This shaft takes 880 N m at stall from a hydraulic motor into the gear train of a chain cutter, at up to 190 rpm in an oil bath. From the middle plane of the gears, it meshes with a 24-tooth gear of module 4, 25° pressure angle and 64 mm width at a centre distance of 90 mm; the gear room's walls are at ±35 mm, where the inner rings of two 35 × 62 × 18 mm taper roller bearings begin. On the motor side a 35 mm shaft seal runs from 60 to 67 mm, and the motor's splined hub, module 1 with 32 teeth and 25° pressure angle, grips from 78 to 100 mm. The works needs 40 a year.

Centre distance and mating gear leave 2 × 90 / 4 − 24 = 21 teeth. Pinion and shaft are one piece, so no key or spline has to fit under the teeth. It is turned from 16MnCr5, hobbed and case-hardened for hard flanks over a tough core. Only the two 35 mm bearing seats are ground, and the longer one also carries the seal. The flanks stay as quenched, with a 0.2 mm backlash allowance.

Collars of 44 mm diameter and 3 mm length hold the teeth off the walls and give the bearings a shoulder. Between seal and motor spline the shaft drops to 29 mm, just below the spline's 29.5 mm root, so the hob can run out. This neck is the weakest section in torsion: 880 N m / 4,790 mm³ = 184 MPa. It has a 2 mm radius at the bearing seat; the corners at the collars and teeth have 0.8 mm against quench cracks. Where the longer 35 mm seat ends at the neck, a square edge could cut the seal's lip and score the bearing's bore as they are pushed on. This edge therefore has a 0.8 mm chamfer, with a 0.3 mm radius where it meets the seat; the radius starts 67.1 mm from the middle plane, just clear of the seal.

The part in CadQuery (millimetres):

```python
"""Pinion shaft, along Z: z = 0 is its end away from the motor, 53 mm from the middle plane of the gears, and z runs toward the motor."""

import math
import cadquery as cq

SIDES = (-1, 1)
LEAD = 0.8  # lead-in chamfer of bores, spigots and shaft ends
TIGHT = 0.025
QUENCH_R, RELIEF_R = 0.8, 2  # inside corners of hardened pieces, and of the necks behind splines
EASE_R = 0.3  # where the lead-in meets the seat that the seal runs on
ROOM_Y = 35
NECK_Y = 88
NECK_T = 12
NECK_OUT = NECK_Y + NECK_T
MODULE, FACE, PRESSURE_ANGLE = 4, 64, 25
BACKLASH = 0.2
PINION_TEETH = 21
MOTOR_SPLINE = (1, 32)
SPLINE_ANGLE, SPLINE_PLAY, MOTOR_SPLINE_L = 25, 0.08, 22
PINION_BEARING = (35, 62, 18)
CAGE_ROOM = 4
SHAFT_SEAL = (35, 52, 7)
NOSE_R = 60.5


def length_of(steps):
    return sum(length for _, length in steps)


def tip_d(module, teeth):
    return module * (teeth + 2)


PINION_CUP_Y = ROOM_Y + PINION_BEARING[2]
SEAL_LIP = (37, 3)
SEAL_Y = PINION_CUP_Y + CAGE_ROOM + SEAL_LIP[1]
SEAL_END_Y = SEAL_Y + SHAFT_SEAL[2] + 1
COLLAR = ROOM_Y - FACE / 2
PINION_SHAFT = [(PINION_BEARING[0] + TIGHT, PINION_BEARING[2]), (44, COLLAR), (tip_d(MODULE, PINION_TEETH), FACE), (44, COLLAR),
                (PINION_BEARING[0] + TIGHT, SEAL_END_Y - ROOM_Y), (29, NECK_OUT - SEAL_END_Y - MOTOR_SPLINE_L), (tip_d(*MOTOR_SPLINE), MOTOR_SPLINE_L)]


def contour(steps):
    """Points (radius, z) along steps (diameter, length), with a lead-in on each open corner; grooves keep square edges."""
    high = [-math.inf, *(d / 2 for d, _ in steps), -math.inf]
    groove = [False, *(high[k - 1] > high[k] < high[k + 1] for k in range(1, len(high) - 1)), False]
    points, z = [], 0
    for k, (d, length) in enumerate(steps, 1):
        for other, at, inward in ((k - 1, z, 1), (k + 1, z + length, -1)):
            if high[k] - high[other] > LEAD and not groove[other]:
                points += [(d / 2 - LEAD, at), (d / 2, at + inward * LEAD)][::inward]
            else:
                points.append((d / 2, at))
        z += length
    return points


def circles_at(piece, rings):
    """The round edges of a turned piece at these places (radius, z)."""
    return piece.edges("%CIRCLE").filter(lambda e: any(math.dist((e.radius(), e.Center().z), ring) < 0.01 for ring in rings))


def inside_corners(piece, steps, shoulders):
    """The inside edges of a turned piece at the start of these steps."""
    return circles_at(piece, [(min(steps[k - 1][0], steps[k][0]) / 2, length_of(steps[:k])) for k in shoulders])


def flank(module, teeth, angle, thinner, radii):
    """Radius and half angle of an involute tooth at each of the radii."""
    pitch_r, pressure = module * teeth / 2, math.radians(angle)
    half = (math.pi * module / 2 - thinner) / 2 / pitch_r + math.tan(pressure) - pressure
    rolls = [math.acos(min(1, pitch_r * math.cos(pressure) / r)) for r in radii]
    return [(r, half - math.tan(a) + a) for r, a in zip(radii, rolls)]


def polar(radius, angle):
    return cq.Vector(radius * math.cos(angle), radius * math.sin(angle), 0)


def gear_outline(teeth):
    """Involute teeth with the root fillets that a hob leaves; the first stands on +X."""
    pitch_r, tip, nose, step = MODULE * teeth / 2, tip_d(MODULE, teeth) / 2, 0.2 * MODULE, 2 * math.pi / teeth
    root, deep = pitch_r - 1.25 * MODULE, 1.25 * MODULE - nose
    land = math.pi * MODULE / 4 + BACKLASH / 2 - deep * math.tan(math.radians(PRESSURE_ANGLE)) - nose / math.cos(math.radians(PRESSURE_ANGLE))
    foot = []
    for angle in map(math.radians, (0, 15, 30, 42, 52, 59, 90 - PRESSURE_ANGLE)):
        rolled = deep * math.tan(angle)
        at = cq.Vector(pitch_r - deep, rolled, 0) + polar(nose, math.pi - angle)
        foot.append((at.Length, step / 2 - math.atan2(at.y, at.x) + (rolled - land) / pitch_r))
    side = flank(MODULE, teeth, PRESSURE_ANGLE, BACKLASH, [foot[-1][0] + (tip - foot[-1][0]) * (k / 5) ** 1.5 for k in range(6)])
    foot[-1] = side[0]
    edges = []
    for k in range(teeth):
        for middle, (r, half) in ((k * step, side[-1]), ((k + 0.5) * step, (root, step / 2 - foot[0][1]))):
            edges.append(cq.Edge.makeThreePointArc(*(polar(r, middle + a) for a in (-half, 0, half))))
        edges += [cq.Edge.makeSpline([polar(r, k * step + s * a) for r, a in curve]) for curve in (foot, side) for s in SIDES]
    return cq.Wire.assembleEdges(edges)


def spline_outline(module, teeth):
    """Involute spline of the shaft, with its flank play."""
    pitch_r = module * teeth / 2
    radii = [pitch_r + module * f for f in (-1.25, 0, 1)]
    side = flank(module, teeth, SPLINE_ANGLE, SPLINE_PLAY, radii)
    tooth = [(r, -a) for r, a in side] + side[::-1]
    return cq.Wire.makePolygon([polar(r, 2 * math.pi * k / teeth + a) for k in range(teeth) for r, a in tooth], close=True)


def tooth_gaps(teeth, z, length):
    """All that lies outside the teeth."""
    return cq.Workplane("XY").circle(NOSE_R).newObject([teeth]).toPending().extrude(length).translate((0, 0, z))


shaft = (
    cq.Workplane("XZ")
    .polyline([*contour(PINION_SHAFT), (0, length_of(PINION_SHAFT)), (0, 0)])
    .close()
    .revolve(360, (0, 0, 0), (0, 1, 0))
)
shaft = inside_corners(shaft, PINION_SHAFT, (1, 2, 3, 4)).fillet(QUENCH_R)
shaft = inside_corners(shaft, PINION_SHAFT, [5]).fillet(RELIEF_R)
seat_r, seat_end = PINION_SHAFT[4][0] / 2, length_of(PINION_SHAFT[:5])  # seal and bearing are pushed on over this edge
shaft = circles_at(shaft, [(seat_r, seat_end)]).chamfer(LEAD)
shaft = circles_at(shaft, [(seat_r, seat_end - LEAD)]).fillet(EASE_R)
for teeth, step in ((gear_outline(PINION_TEETH), 2), (spline_outline(*MOTOR_SPLINE), 6)):
    shaft = shaft.cut(tooth_gaps(teeth, length_of(PINION_SHAFT[:step]), PINION_SHAFT[step][1]))

result = shaft
```
